- Doses two chemicals in turn into a weighed reservoir below. They must never meet inside. Up to 10 g of error is allowed; a valve takes 50 ms to shut.
- Datum: midway between the valves, on their mounting face; depth behind it, in mm.
- Supply tubes come down at x ±98, depth 21. Their G3/8 elbows sit at height 0, with port faces 18 inside the tubes' axes.
- Valves: 44 square, x ±30. Bodies stand 2.5 deep, diaphragm rims (35 to 39 across) reach 5, 12 mm poppets shut at 7.5. The spring gives 190 N; the diaphragm acts over about 27. M4 screws at ±17 pass to a steel plate at depth 54.
- G1/4 nozzles point down at x ±30, depth 36, from height −35.
- Mounting: M6 at x ±66, height 17.
- Rod ends hang at height 28.
- Acids, peroxide, ammonia; 2.1 bar. Trapped liquid must relieve itself.
- 20 a year.

Accuracy depends on how much runs through while a valve shuts. A 3 mm seat bore at 2.1 bar passes water at about 0.7 × √(2 × 210000 / 1000) = 14 m/s, or 0.1 L/s. In 50 ms that is 5 mL, within the 10 g.

The block is PTFE for the chemicals, milled from solid and cross-drilled. The tubes' spacing less two elbows makes it 196 − 36 = 160 mm long. It rises 25 above the valves' axis, which encloses their recesses and stays 3 under the rod ends.

Each supply gallery is blind and ends at its own valve, and 28 mm of PTFE parts the two valve cavities.

Liquid arrives under the diaphragm and leaves through the seat. If it is trapped and warms, it lifts the diaphragm at about 190 / (π/4 × (27² − 12²)) = 0.41 MPa and escapes to the reservoir.

The part in OpenSCAD (millimetres):

```openscad
// Metering block. Each line comes in under its diaphragm, so that liquid which is locked in
// lifts it at about 4 bar and escapes to the reservoir.

$fn = 96;
eps = 0.01;

G14 = [13.16, 1.337];  // diameter, pitch
G38 = [16.66, 1.337];
CLEAR_4 = 4.5;  // clearance holes
CLEAR_6 = 6.6;
VALVE_W = 44;
VALVE_R = 5;
VALVE_SCREWS = 34;
VALVE_FOOT = -2.5;  // floor of the recess that the cylinder stands in
TONGUE = [35, 39];
TONGUE_Z = -5;
CAVITY_D = 32;
CAVITY_Z = -9.5;
SEAT_D = 13;
SEAT_Z = -7.5;
SIDE_PORT = 8;
SIDE_OFFSET = 11.5;
ENGINE_PITCH = 196;
BLOCK_T = 72;
COLUMN_X = 30;
GALLERY_D = 10;
GALLERY_DEPTH = 21;
PORT_THREAD = 12;
ELBOW = 18;
METER_W = ENGINE_PITCH - 2 * ELBOW;
METER_T = 54;
METER_UP = 25;
METER_DOWN = 35;
METER_SCREWS = [[-66, 17], [66, 17]];
METER_ORIFICE = 3;  // the seat's bore holds the flow to 6 L/min

function corners(across, up, at = [0, 0]) =
    [for (i = [-1, 1], j = [-1, 1]) [at[0] + i * across / 2, at[1] + j * up / 2]];

function valve_screws(seats) =
    [for (seat = seats) each corners(VALVE_SCREWS, VALVE_SCREWS, seat)];

METER_SEATS = [for (side = [-1, 1]) [side * COLUMN_X, 0]];

// Holes that go down from z = 0.
module drill(places, d, depth) {
    for (place = places)
        translate([place[0], place[1], -depth])
            cylinder(d = d, h = depth + eps);
}

// The stock drill for a thread's core hole.
function core(thread) =
    let (d = thread[0] - thread[1])
    d < 13 ? round(10 * d) / 10 : round(2 * d) / 2;

// Blind threads, with the core hole two pitches deeper or a little more.
module tap(places, thread, depth) {
    drill(places, thread[0], depth);
    drill(places, core(thread), depth + ceil(2 * thread[1]));
}

// A ring-shaped cutter from z0 up to the open face at z1.
module groove(d0, d1, z0, z1) {
    translate([0, 0, z0])
        difference() {
            cylinder(d = d1, h = z1 - z0 + eps);
            translate([0, 0, -1])
                cylinder(d = d0, h = z1 - z0 + 2);
        }
}

// Cavity, seat, sealing groove and stud holes of each valve.
module valve_seats(places) {
    drill(places, CAVITY_D, -SEAT_Z);
    for (place = places)
        translate(place) {
            // locates the cylinder
            translate([0, 0, VALVE_FOOT])
                linear_extrude(-VALVE_FOOT + eps)
                    offset(r = VALVE_R + 0.1)
                        square(VALVE_W - 2 * VALVE_R, center = true);
            groove(TONGUE[0], TONGUE[1], TONGUE_Z, VALVE_FOOT);
            groove(SEAT_D, CAVITY_D, CAVITY_Z, SEAT_Z);
        }
    drill(valve_screws(places), CLEAR_4, BLOCK_T);
}

// A drilling along x from a G3/8 port in one end of a block.
module gallery(side, width, y, length) {
    translate([side * width / 2, y, -GALLERY_DEPTH])
        rotate([0, side * 90, 0]) {
            drill([[0, 0]], GALLERY_D, length);
            tap([[0, 0]], G38, PORT_THREAD);
        }
}

difference() {
    translate([-METER_W / 2, -METER_DOWN, -METER_T])
        cube([METER_W, METER_UP + METER_DOWN, METER_T]);

    valve_seats(METER_SEATS);
    drill(METER_SEATS, METER_ORIFICE, (BLOCK_T - GALLERY_D) / 2 + 1);
    for (side = [-1, 1]) {  // the two channels never meet
        drill([[side * (COLUMN_X + SIDE_OFFSET), 0]], SIDE_PORT, GALLERY_DEPTH - 1);
        gallery(side, METER_W, 0, METER_W / 2 - COLUMN_X - SIDE_OFFSET + GALLERY_D / 2);
    }

    // nozzles
    translate([0, -METER_DOWN, -BLOCK_T / 2])
        rotate([90, 0, 0]) {
            drill(METER_SEATS, GALLERY_D, METER_DOWN + GALLERY_D / 2);
            tap(METER_SEATS, G14, PORT_THREAD);
        }

    drill(METER_SCREWS, CLEAR_6, METER_T + eps);
}
```
